Please design the piece that caps the suspension spring. A coil spring stands upright round an M8 bolt and pushes a wheel down. The bolt's head, 13 mm across, pulls your piece down onto the spring and so sets the preload.

Datum: the top face of the spring, on the bolt's axis. The spring measures 30 mm outside, of 2.3 mm wire, and is 70 mm long as fitted. It pushes with 80 N at rest and about 100 N when the wheel is fully up. Its lower end swings up to 5 mm fore and aft as the suspension moves, so the top must not wander off the axis. The bolt must turn freely during adjustment. Dry interior, some dust. Two per robot, 6,000 a year.

The spring has to be centred from inside, because the bolt is the only fixed thing near it. Its bore is 30 − 2 × 2.3 = 25.4 mm, so I give the cup a spigot of 24.5 mm, which leaves 0.45 mm all round. The spigot reaches 8 mm down, more than three wire thicknesses, and so holds the top coils while the lower end swings. A 1 mm chamfer leads it in.

The flange is 31 mm across, just wider than the spring, and 3 mm thick. The bore of 8.5 mm lets the M8 bolt turn. Under the bolt's head 100 N spreads over 76 mm², or 1.3 MPa, so aluminium 6061-T6 is ample and needs no coating here. All faces are round about one axis, so the piece is turned from bar in one chucking, spigot outward, and parted off behind the flange.

CAD program (FreeCAD, mm):

```python
"""Spring cup."""

import FreeCAD as App
import Part
from FreeCAD import Vector

CUP_D, CUP_SPIGOT, CUP_BORE, CUP_L, CUP_T = 31, 24.5, 8.5, 8, 3


def spun(profile):
    """A body of revolution about z from points (r, z)."""
    points = [Vector(x, 0, z) for x, z in profile]
    face = Part.Face(Part.makePolygon(points + points[:1]))
    return face.revolve(Vector(0, 0, 0), Vector(0, 0, 1), 360)


r, spigot, bore = CUP_D / 2, CUP_SPIGOT / 2, CUP_BORE / 2

result = spun([(bore, -CUP_L), (spigot - 1, -CUP_L), (spigot, 1 - CUP_L), (spigot, 0), (r, 0), (r, CUP_T), (bore, CUP_T)])
Part.show(result)
```
